One of these closes each end of a permanent-magnet rotor, holds its poles and passes their torque to the shaft. Datum is the face against the stack.

Steel poles touch that face, and magnets end 0.25 mm short of it, with their corners out to radius 52.8 mm; no flux may be shorted there. Eight rods run through the poles at radius 44, the first at 22.5° from the key, then every 45°. Their ends are 10 mm long, 7.03 mm across at one end of the rotor and 6.95 at the other; the same plate must take both.

The shaft seat is 44.98 mm. Its key is 14 wide and 22 long with round ends, stands 3.5 proud and is centred 12 mm from the datum. A shaft collar or a nut clamps the piece at 26 mm. Winding begins at radius 57.

Each carries 73.5 N m at peak. Yearly need: 8,000.

Magnetic steel here would short the magnets, so the plate is non-magnetic 304, turned from hollow bar.

A disc 10 mm thick and 108 mm across covers the magnets and takes the full length of the rod ends. It stays 3 mm inside the winding. The eight holes are reamed to 7.0 mm: a press fit for the 7.03 ends and a slip fit for the 6.95 ones.

A hub 66 mm across reaches to 26 mm. It takes the clamping force and gives the key its length. The torque puts 3.3 kN on the key's side. Its straight flank of 8 × 3.5 mm sees 117 MPa, below the steel's yield of about 200. The keyway is broached 3.8 mm deep, which clears the key's top and leaves 6.7 mm of hub above it. The 45 mm bore is ground, so the plate slides on cold.

The model, in FreeCAD:

```python
"""Rotor end plate."""

import math
import FreeCAD as App
import Part
from FreeCAD import Vector

BREAK = 0.5  # chamfer on the outer edges and on the bore's end at the stack
KEY_W = 14
KEYWAY = 3.8
SLIDING_KEYWAY_W = KEY_W + 0.05  # D10
POLES = 8
POLE_ANGLE = 180 / POLES
ROD_R = 44
ROD_END_D = 7
END_PLATE_D = 108
END_PLATE_T = 10
END_HUB_D = 66
END_HUB_L = 26
ROTOR_SEAT = 45


def section(points):
    """Half an axial section through (radius, z), to be revolved."""
    corners = [Vector(r, 0, z) for r, z in points]
    return Part.Face(Part.makePolygon(corners + corners[:1]))


bore, rim, hub = ROTOR_SEAT / 2, END_PLATE_D / 2, END_HUB_D / 2
part = section([
    (bore, BREAK), (bore + BREAK, 0), (rim - BREAK, 0), (rim, BREAK), (rim, END_PLATE_T - BREAK), (rim - BREAK, END_PLATE_T), (hub, END_PLATE_T),
    (hub, END_HUB_L - BREAK), (hub - BREAK, END_HUB_L), (bore + 1, END_HUB_L), (bore, END_HUB_L - 1),
]).revolve(Vector(0, 0, 0), Vector(0, 0, 1), 360)

for k in range(POLES):
    angle = math.radians(POLE_ANGLE + k * 360 / POLES)
    center = Vector(ROD_R * math.cos(angle), ROD_R * math.sin(angle), 0)
    part = part.cut(Part.makeCylinder(ROD_END_D / 2, END_PLATE_T, center))
    part = part.cut(Part.makeCone(ROD_END_D / 2 + 0.3, ROD_END_D / 2, 0.3, center))

part = part.cut(Part.makeBox(bore + KEYWAY, SLIDING_KEYWAY_W, END_HUB_L, Vector(0, -SLIDING_KEYWAY_W / 2, 0)))

result = part
Part.show(result)
```
